- When a robot's arm is folded, its aluminium links lie on each other and on the turret. These pads keep metal off metal.
- Resting places: four on each robot, each a flat anodised face at least 44 mm wide and 90 mm long.
- Four pads share each place, two on either side of its long centre line, as mirror images. Only one part number is wanted.
- Load: a 24 kg arm at 3 g, about 700 N on one place.
- Height: no more than 3 mm, so that the links still fold past their neighbours.
- Outdoors: sun, rain, mud and hosing.
- 800 a year.

A flat pad without a front or back can simply be turned over, and so serves both sides of the centre line. That settles the single part number, and it allows any outline.

I cut it by laser from 2 mm EPDM sheet, which stands sun and water. The pad is 40 mm long and 15 mm wide, with two opposite corners cut aslant, and covers 486 mm². Four of them carry 700 N at 700 / 1,944 = 0.36 MPa, which solid rubber bears without squeezing flat.

The pad is glued on over its whole face, so it has no holes. Its outside corners are rounded by 1 mm, since a sharp corner is where a glued pad starts to peel.

The part in CadQuery (millimetres):

```python
"""Rest pad."""

import cadquery as cq

PAD_T = 2

result = (
    cq.Workplane("XY")
    .polyline([(-20, 2), (8, 2), (20, 12), (20, 17), (-8, 17), (-20, 8)])
    .close()
    .extrude(PAD_T / 2, both=True)
    .edges("|Z")
    .fillet(1)
)
```
